The lowest piece of a robot bust's neck is a still cover round the bearing post. It clamps the collar below it and carries two light neck rings. It shows at the front, and should look like machinery.

Datum: the turn axis at desk level; y to the back, z up.
- Floor at z = 88.9. M3 screws come up at (±23, 3) and (0, 44); 3 mm pegs stand 2.4 mm proud at (±20, 40).
- The post inside is a cone, 35 mm across with its middle at y = 6 at z = 86.5, and 23 mm across on the axis at z = 186. Keep 1 mm off it.
- The ring above lies on a plane through (0, 13.3, 160.4) that leans 22° forward. Its M3 screws enter square to that plane at (±21, 22.6, 164.1). It has upright 3.6 mm holes at (±20, -0.6, 154.8), and is lowered straight down.
- The collar's inside is at x = ±36, y = -22 and y = 68. Its front is open between x = ±11 at the floor, and at least ±14 from z = 101 up; a bar crosses the opening from z = 110 to 119, with its back at y = -22.

60 a year, indoors.

This piece is a spacer between a level floor and a leaning ring, with a post through it. The loads are small, so PLA will do, printed on its floor with supports.

The body is a faceted loft. It rises upright from the floor and changes, 13 mm under the ring, to the outline that fits below it. The hollow starts 9 mm above the floor, because the three inserts there need holes 7.5 mm deep. Inside, columns of 13 mm are left under the ring's two screws and 9 mm under its pegs. The passage for the post follows the cone with a 1 mm gap.

The ring comes straight down over the post, so its two 3 mm pegs stand upright, not square to the leaning plane. Its screws do stand square to the plane, so that their heads seat flat.

A recess 25 mm wide at the front holds a boxed plate with a round eye. Ribs, slots and side bosses complete the mock machinery, and all of it prints in one with the body.

The model, in CadQuery:

```python
"""Throat."""

import math
import cadquery as cq

FAR = 300
SLIDE = 0.2  # play at each side of a printed fit
DECK_Z = 86.5
COLLAR_FLOOR = 2.4
THROAT_PLAN = [(0, -21.6), (13, -21.6), (24.5, -13), (31, -1), (33, 32), (26, 53), (0, 57)]
THROAT_TOP = [(0, -28.5), (12, -28.5), (26, -17), (31, -8), (31.5, 22), (24.5, 34), (0, 37)]  # under the lower ring, in its frame
THROAT_CONE, THROAT_RECESS, THROAT_RIBS = 13, (12.5, -17, 125), (127, 129.5)  # the recess: half width, floor, top
THROAT_BOX, THROAT_EYE = [(8, 90.5), (11, 94), (11, 103), (8, 106.5)], (98.5, 7)
THROAT_PLATE_INSET, THROAT_SLOTS = 3.2, ((3.5, 1.2), (6.5, 131.2))  # the plate in the box; a slot's size and middle
THROAT_HOLLOW = [(0, -6), (18, -6), (25, 4), (26, 30), (20, 43), (0, 45)]
THROAT_FLANK, THROAT_BOSS, THROAT_PANEL = 24, ((4.5, 140), (8, 5.5)), [(17.7, 152), (28.7, 154.4), (29.5, 160), (26, 162.5), (17.3, 156)]  # x; y, z
THROAT_LEDGE, THROAT_PAD = [(-6.5, 134.6), (6.5, 135.6), (6.5, 137.6), (-1, 138.2)], (7, 3.5, 133.5)  # along, height; wide, high, z
NECK_LEAN = 22
RING_AT = (0, 13.3, 160.4)
INSERT = {2: (3, 4), 3: (4, 5), 4: (5, 6)}  # heat-set inserts: diameter, length
BOSS = 9
LEAD_IN = 0.5
POST_D = 23
POST_GAP = 1
POST_NECK = 186
POST_ROOT_D = 35
PEG = (3, 2.4)
THROAT_SCREWS = [(-23, 3), (23, 3), (0, 44)]
THROAT_PEGS = [(-20, 40), (20, 40)]
LOWER_RING_SCREWS, RING_PEGS = [(-21, 10), (21, 10)], [(-20, -15), (20, -15)]


def both(half):
    """A whole outline from the half that runs from the middle to the middle."""
    return [*half, *[(-x, v) for x, v in half[::-1] if x]]


def facing(y):
    """The workplane square to y (x, z), looking out of the front."""
    return cq.Workplane("XZ", origin=(0, y, 0))


def rounds(plane, centres, d, length):
    """Round bosses or holes along the normal of a plane."""
    return cq.Workplane(plane).pushPoints(centres).circle(d / 2).extrude(length)


def level(z):
    return cq.Plane.named("XY", origin=(0, 0, z))


POST_ROOT = (0, (POST_ROOT_D - POST_D) / 2)  # the post thickens toward the back, where the throat has room
THROAT_Z = DECK_Z + COLLAR_FLOOR

lean = math.radians(NECK_LEAN)
top = cq.Plane(origin=RING_AT, xDir=(1, 0, 0), normal=(0, -math.sin(lean), math.cos(lean)))
brim = top.origin - top.zDir * THROAT_CONE
wide, floor, high = THROAT_RECESS
front = THROAT_PLAN[0][1]

outlines = [
    [(x, y, THROAT_Z) for x, y in both(THROAT_PLAN)],
    [(x, y, brim.z + (y - brim.y) * math.tan(lean)) for x, y in both(THROAT_PLAN)],
    [top.toWorldCoords((x, y, 0)) for x, y in both(THROAT_TOP)],
]
throat = cq.Workplane(obj=cq.Solid.makeLoft([cq.Wire.makePolygon(points, close=True) for points in outlines], True))

# the recess, with the box and its plate
throat = throat.cut(
    cq.Workplane("XY", origin=(0, floor - FAR, 0)).box(2 * wide, FAR, high, centered=(True, False, False))
)
throat = throat.union(facing(floor).polyline(both(THROAT_BOX)).close().extrude(3))
throat = throat.cut(facing(floor - 2).polyline(both(THROAT_BOX)).close().offset2D(-2).extrude(1))
throat = throat.union(facing(floor).polyline(both(THROAT_BOX)).close().offset2D(-THROAT_PLATE_INSET).extrude(2.8))

# slots, eye and ribs
slot_x, slot_z = THROAT_SLOTS[1]
throat = throat.cut(
    facing(front + 1).pushPoints([(-slot_x, slot_z), (slot_x, slot_z)]).rect(*THROAT_SLOTS[0]).extrude(2)
)
throat = throat.cut(facing(floor + 2.5).center(0, THROAT_EYE[0]).circle(THROAT_EYE[1] / 2).extrude(5.5))
throat = throat.cut(facing(front + 0.8).pushPoints([(0, z) for z in THROAT_RIBS]).rect(FAR, 1).extrude(FAR))

# bosses, panels and ledges on both flanks
boss = (
    cq.Workplane("YZ", origin=(THROAT_FLANK, 0, 0))
    .center(*THROAT_BOSS[0])
    .ellipse(*THROAT_BOSS[1])
    .extrude(8.2)
)
panel = cq.Workplane("YZ", origin=(THROAT_FLANK + 3, 0, 0)).polyline(THROAT_PANEL).close().extrude(6.5)
(ax, ay), (bx, by) = THROAT_PLAN[2:4]
flat = cq.Plane(origin=((ax + bx) / 2, (ay + by) / 2, 0), xDir=(bx - ax, by - ay, 0), normal=(by - ay, ax - bx, 0))
ledge = cq.Workplane(flat).workplane(offset=-1).polyline(THROAT_LEDGE).close().extrude(2.6)
for relief in (boss, panel, ledge):
    throat = throat.union(relief).union(relief.mirror("YZ"))

throat = throat.union(
    facing(floor).center(0, THROAT_PAD[2]).rect(*THROAT_PAD[:2]).extrude(floor - (front - 0.8))
)

# the hollow
ring_screws = [top.toWorldCoords((x, y, 0)) for x, y in LOWER_RING_SCREWS]
ring_pegs = [top.toWorldCoords((x, y, 0)) for x, y in RING_PEGS]
peg_centres = [(p.x, p.y) for p in ring_pegs]
hollow = (
    cq.Workplane(level(THROAT_Z + BOSS))
    .polyline(both(THROAT_HOLLOW))
    .close()
    .extrude(FAR - THROAT_Z - BOSS)
    .cut(rounds(level(0), [(p.x, p.y + 2) for p in ring_screws], BOSS + 4, FAR))
    .cut(rounds(level(0), peg_centres, BOSS, FAR))
)
throat = throat.cut(hollow)

# the room for the post
post = (
    cq.Workplane("XY", origin=(*POST_ROOT, DECK_Z))
    .circle(POST_ROOT_D / 2 + POST_GAP)
    .workplane(offset=POST_NECK - DECK_Z)
    .center(0, -POST_ROOT[1])
    .circle(POST_D / 2 + POST_GAP)
    .loft(ruled=True)
)
throat = throat.cut(post)

# locating pegs with a lead-in, upright, as the rings come down over the post
throat = throat.union(
    rounds(level(ring_pegs[0].z - 1), peg_centres, PEG[0], PEG[1] + 1.5).faces(">Z").chamfer(LEAD_IN)
)
throat = throat.cut(rounds(level(THROAT_Z), THROAT_PEGS, PEG[0] + 3 * SLIDE, PEG[1] + 1))

# insert holes
insert_d, insert_deep = INSERT[3][0], INSERT[3][1] + 2.5
throat = throat.cut(rounds(level(THROAT_Z), THROAT_SCREWS, insert_d, insert_deep))
throat = throat.cut(rounds(top, LOWER_RING_SCREWS, insert_d, -insert_deep))

result = throat
```
